In a prosthetic little finger, this part joins shell and fingertip. It must stay put in a grip, yet give way unharmed when the fingertip is knocked from below, and reset by hand.

Datum: front pin axis, x along the fingertip, z toward the nail, mm. It turns on 2.95 mm pins, in bores reamed to 3 mm, at (0, 0) and (−10.7, 4.3).

- Shell, round the rear pin: cheeks 5.8 apart, each with a V groove at z = 3.4, from x = −20.1, where it is 0.76 deep, to −17.4, where it is 0.5, flanks at 59°. A square face stands at x = −10.7, above z = 6.7. Behind it the roof slopes to (−19.9, 5.7).
- Fingertip, round the front pin: notch 5.8 wide, its hollow 8.4 above the axis; it curls 95°.
- A bar passes below, its top from (−20, 2.2) to (−0.7, −4.8).

Hold about 0.45 N·m at the rear pin; let go below 0.75. Travel 8.5°, nose down. Make 50 a year.

The link is its own catch: a forked tail with a ridge on each arm that sits in the shell's grooves. To let go, each arm bends in by 0.58 mm.

The arms are 7.4 long and 1.3 thick. At the ridge, 6.1 from the root, the strain is 1.5 × 1.3 × 0.58 / 6.1², about 3%. PA12 springs back from that and PLA would crack. It is sintered upright, so the arms bend along their layers. At rest they are unstrained, since nylon would creep. I expect release near 0.54 N·m, but friction moves it, so each finger must be gauged.

The body is 5.3 wide, about 0.3 clear of each cheek. Its upper rear end is square and meets the shell's face, which takes a push on the nail. The tail's top meets the roof after 8.5° and ends the travel. The underside rises toward the tail, to clear the bar. The nose is round, 8.1 above the front pin, so that the fingertip rides over it.

CAD program (OpenSCAD, mm):

```openscad
// Little distal link.

$fn = 96;

EYE = 2.7;
GAP = 0.3;  // beside a moving member
SEAM = 0.1;  // between faces that stop each other
EYE_LEAD_IN = 0.2;
BORE = 3;  // nominal diameter of the short and long pins
LITTLE = 0.91;  // the little finger is the same design at this size; pins and holes stay as they are
PIN_D = [63.5, 1.8];  // shell and distal link
PIN_E = [71.6, -7.9];  // distal link and tip
TIP_DROOP = 28;
CROWN = 9.25;  // the back of the tip
LINK_WIDTH = 5.8;
LINK_NOSE = 3.1;
// its back is round about pin E at the nose, where the tip rides over it, and rises at this angle to the shell's
LINK_CROWN = 8.9;
LINK_CAMBER = 1.7;
LINK_RISE = 1.8;
// the link's tail, which meets the shell's roof at the end of the back bend
TAIL_END = -22;
TAIL_ROOT = 7.2;
TAIL_TOP = 4.7;
TAIL_BOTTOM = 2.7;
TAIL_KNEE = 0.7;
ARM_ROOT = -13.9;
ARM_THICK = 1.3;  // the arms are as thick in the little finger, which grips as hard
CLICK_FROM = -21.8;
CLICK_TO = -19.4;
CLICK_Z = 3.7;
CLICK = [[0, 0.15], [-1.1, 0.8]];  // half the ridge's section: y from its crest, z
CLICK_SPLAY = 5.5;  // degrees that an arm turns until its ridge is clear. It isn't strained at rest, since nylon creeps

size = LITTLE;
eps = 0.01;

function polar(radius, angle) = radius * [cos(angle), sin(angle)];

// The point, turned upward about the origin.
function turned(point, angle) = polar(norm(point), atan2(point[1], point[0]) + angle);

LINK_PIN = turned(PIN_D - PIN_E, TIP_DROOP);

// A side profile, drawn across the finger.
module prism(points, width)
    rotate([90, 0, 0])
        linear_extrude(width, center = true)
            polygon(points);

module disc(radius, width)
    rotate([90, 0, 0])
        cylinder(r = radius, h = width, center = true);

// A round-ended plan between two x.
module slot(start, end, width)
    hull()
        for (x = [start + width / 2, end - width / 2])
            translate([x, 0])
                circle(d = width);

// Half a plan, and its other half across the finger.
function both_sides(side) =
    concat(side, [for (i = [len(side) - 1 : -1 : 0]) [side[i][0], -side[i][1]]]);

// The ridges on the link's arms.
module clicks()
    for (side = [0, 1])
        mirror([0, side, 0])
            translate([ARM_ROOT, LINK_WIDTH / 2 + GAP, CLICK_Z])
                rotate(-CLICK_SPLAY)
                    translate([CLICK_FROM - ARM_ROOT, 0, 0])
                        rotate([90, 0, 90])
                            linear_extrude(CLICK_TO - CLICK_FROM)
                                polygon(both_sides(CLICK));

// A pin's bore through the link, along y, with a lead-in at each end.
module eye(bore) {
    half = LINK_WIDTH * size / 2;
    r = bore / 2;
    wide = r + EYE_LEAD_IN + eps;
    rotate([90, 0, 0])
        rotate_extrude()
            polygon([[0, -half - eps], [wide, -half - eps], [r, -half + EYE_LEAD_IN],
                     [r, half - EYE_LEAD_IN], [wide, half + eps], [0, half + eps]]);
}

// The distal link from above, with its round nose.
module link_plan(back)
    linear_extrude(30, center = true)
        slot(back, LINK_NOSE, LINK_WIDTH);

// Across the link at pin E: from its crowned back to that height.
module link_section(floor) {
    half = LINK_WIDTH / 2 + SEAM;
    radius = (half * half + LINK_CAMBER * LINK_CAMBER) / (2 * LINK_CAMBER);
    reach = asin(half / radius);
    steps = 48;
    polygon(concat(
        [for (i = [0 : steps])
            let (a = -reach + 2 * reach * i / steps)
            [radius * sin(a), LINK_CROWN - radius + radius * cos(a)]],
        [[half, floor], [-half, floor]]));
}

// What lies above the link's back.
module above() {
    rotate([0, LINK_RISE, 0])
        translate([-20, 0, 0])
            rotate([90, 0, 90])
                linear_extrude(20 + eps)
                    link_section(15);
    rotate([90, 0, 0])
        rotate(90 - LINK_RISE - 45)
            rotate_extrude(angle = 45, $fn = 192)
                rotate(-90)
                    link_section(15);
}

module link_blank(arm) {
    slit = LINK_WIDTH - 2 * arm;
    difference() {
        union() {
            intersection() {
                prism([[LINK_PIN[0], 12], [5, 12], [5, 4], polar(EYE, -20), polar(EYE, 200), [ARM_ROOT, TAIL_KNEE],
                       [TAIL_END, TAIL_BOTTOM], [TAIL_END, TAIL_TOP], [LINK_PIN[0], TAIL_ROOT]], LINK_WIDTH + 1);
                link_plan(TAIL_END - 5);
            }
            disc(EYE, LINK_WIDTH);
            clicks();
        }
        linear_extrude(2 * CROWN, center = true)
            slot(2 * TAIL_END - ARM_ROOT, ARM_ROOT, slit);
        above();
    }
}

difference() {
    scale(size)
        link_blank(ARM_THICK / size);
    for (pin = [LINK_PIN, [0, 0]])
        translate([pin[0] * size, 0, pin[1] * size])
            eye(BORE);
}
```
